- Strength member inside a plastic-covered handle bow. The cover is two welded halves, and its seam must not be relied on when someone lifts the 35 kg robot by the bow, one hand near each end: 172 N per side, square to the bow's plane.
- Datum: hinge axis, y toward the grip, x from the centre.
- Centreline: legs at x ±190, corners at y 58 (40 mm radius) and at x ±106, y 154 (45 mm radius), then straight across.
- Room inside the cover: 23.4 mm across, except at x ±26 and ±78. There ribs of the cover bear on the core, in round seats of 15.975 mm.
- Each leg ends in a plastic hinge eye, in a socket from y 19 to y 43, held by a 4 mm cross pin at y 27, parallel to the hinge.
- The maker's metal stock comes in inch sizes. 4,000 a year.

The worst bending is at the socket's mouth, 111 mm from the grip: 172 N × 0.111 m = 19 N m. A steel tube of 15.875 × 1.6 mm (5/8 inch) has 233 mm³, so it sees 82 MPa, or about 100 with twist. S235 yields at 235 MPa, so common mild steel is enough. A solid bar would weigh more than twice as much for strength nobody needs.

Between the ribs the tube leaves nearly 4 mm to the cover all round. In the ribs' seats it has only 0.05 mm a side, so there is no room for errors of bending at the grip. The legs must lie true to the grip as well: half a degree of error in the bend beside it moves a leg's end by more than 1 mm. After bending, the tube is therefore set until it drops into a jig with four seats like the ribs' and one like the eye's socket for each leg. In that jig the ends are cut and the pin holes drilled.

One tube with four bends makes the whole core, so there is no joint between the hinges. The straight legs are 24 mm long. They fill the sockets, and the first bend starts right at the mouth.

The 4 mm pin holes go through the sides that face along the hinge axis. Lifting bends the tube square to that, so the holes lie where the bending stress is least. Zinc plating follows drilling.

The model, in OpenSCAD:

```openscad
// Bow core. With the robot lifted by its bow, 19 N m at each end stress it to 82 MPa, and the eye's socket to 30.

$fn = 96;
eps = 0.01;

TUBE_X = 190;
TUBE_WALL = 1.6;
BOW = [[TUBE_X, 25], [TUBE_X, 58, 40], [106, 154, 45]];
CORE_D = 15.875;
CORE_PIN = 27;
EYE_SOCKET = [19, 43];
BOW_CORE = [[TUBE_X, EYE_SOCKET[0]], BOW[1], BOW[2]];

BEND_STEPS = 24;

// An outline from its right half.
function whole(half) =
    concat(half, [for (k = [len(half) - 1 : -1 : 0]) [-half[k][0], half[k][1], half[k][2]]]);

function xy(c) = [c[0], c[1]];
function unit(v) = v / norm(v);
function heading(v) = atan2(v[1], v[0]);

// Stations [point, heading] along the tangent arc of radius r at corner p.
function bend(before, p, after, r) =
    let (
        a = unit(p - before),
        b = unit(after - p),
        turn = atan2(cross(a, b), a * b),
        side = sign(turn),
        start = p - a * r * tan(abs(turn) / 2),
        centre = start + side * r * [-a[1], a[0]]
    )
    [for (i = [0 : BEND_STEPS])
        let (h = heading(a) + turn * i / BEND_STEPS)
        [centre + side * r * [sin(h), -cos(h)], h]];

// Lines and tangent arcs through corners [x, y, radius], open at the ends.
function outline(corners) =
    let (last = len(corners) - 1)
    concat(
        [[xy(corners[0]), heading(xy(corners[1]) - xy(corners[0]))]],
        [for (k = [1 : last - 1])
            each bend(xy(corners[k - 1]), xy(corners[k]), xy(corners[k + 1]), corners[k][2])],
        [[xy(corners[last]), heading(xy(corners[last]) - xy(corners[last - 1]))]]
    );

// A round bar of diameter d along the stations of a path.
module bar(d, path) {
    n = $fn;
    rings = len(path);
    points = [for (s = path, j = [0 : n - 1])
        let (t = 360 * j / n, out = d / 2 * cos(t))
        [s[0][0] + out * sin(s[1]), s[0][1] - out * cos(s[1]), d / 2 * sin(t)]];
    sides = [for (i = [0 : rings - 2], j = [0 : n - 1])
        let (m = (j + 1) % n)
        [i * n + j, i * n + m, (i + 1) * n + m, (i + 1) * n + j]];
    ends = [
        [for (j = [n - 1 : -1 : 0]) j],
        [for (j = [0 : n - 1]) (rings - 1) * n + j]
    ];
    polyhedron(points = points, faces = concat(sides, ends), convexity = 6);
}

module core() {
    difference() {
        bar(CORE_D, outline(whole(BOW_CORE)));
        // The tube's inside, open at both ends
        bar(CORE_D - 2 * TUBE_WALL,
            outline(whole([BOW_CORE[0] - [0, eps], BOW_CORE[1], BOW_CORE[2]])));
        translate([-TUBE_X - CORE_D, CORE_PIN, 0])
            rotate([0, 90, 0])
                cylinder(d = 4, h = 2 * (TUBE_X + CORE_D));
    }
}

core();
```
